Crop spray falls onto a spinning disc, which throws it off as fine drops. Heights are from the disc's underside.

- Liquid: up to 6 litres a minute of water-based spray, arriving round the shaft through an 18 mm opening at height 10 mm. The feed cup above is about 50 mm across.
- Shaft: 6 mm, with a flat 2.5 mm from its axis, up to an 8 mm shoulder at height 9 mm. An M5 nut clamps from below.
- Motor: 0.24 N m rated, up to 14,000 rpm. The disc should be as large as this allows, since rim speed makes the drops finer.
- It must keep its balance when wet for days, and resist crop chemicals.
- It wears and is replaced in the field with one spanner.
- 10,000 a year.

The motor sets the size. Bringing 0.1 kg/s up to rim speed takes 0.1 x 1,466 rad/s x r². With 0.24 N m that allows a radius of 40 mm; I take 39 mm, which needs 0.22 N m. The rim then runs at 57 m/s.

PBT-GF30 takes up very little water, so the disc keeps its shape and balance. It is moulded in one piece in a plain two-part tool, cheap enough to replace.

The plate is 2.4 mm thick. Two rings of pegs break up the film as it runs outward: 24 at 28 mm radius and 36 at 36.5 mm. Each is 2.6 mm across at its foot and tapers 4° to leave the mould. They end at height 7 mm, 3 mm below the feed cup.

The hub is 11 mm across, inside the 18 mm opening, so liquid lands round it. It rises 9 mm to the shaft's shoulder, against which the nut clamps it from below. A flat in the bore takes the torque.

CAD program (CadQuery, mm):

```python
"""Atomizer disc."""

import math
import cadquery as cq

DISC_R = 39
DISC_HUB = 9

disc = (
    cq.Workplane("XZ")
    .polyline([(0, 0), (DISC_R, 0), (DISC_R - 0.1, 2.4), (8, 2.4), (5.6, 4), (5.5, DISC_HUB), (0, DISC_HUB)])
    .close()
    .revolve(360, (0, 0, 0), (0, 1, 0))
)

for radius, count in ((DISC_R - 2.5, 36), (DISC_R - 11, 24)):  # two rings of teeth break up the film
    teeth = (
        cq.Workplane("XY", origin=(0, 0, 2))
        .polarArray(radius, 0, 360, count)
        .circle(2.6 / 2)
        .extrude(5, taper=4)
    )
    disc = disc.union(teeth)

BORE_R = 3.11
FLAT_X = 2.61  # the shaft's flat drives it
flat_y = math.sqrt(BORE_R**2 - FLAT_X**2)
bore = (
    cq.Workplane("XY")
    .moveTo(FLAT_X, flat_y)
    .threePointArc((-BORE_R, 0), (FLAT_X, -flat_y))
    .close()
    .extrude(DISC_HUB + 1, taper=0.5)
)

result = disc.cut(bore)
```
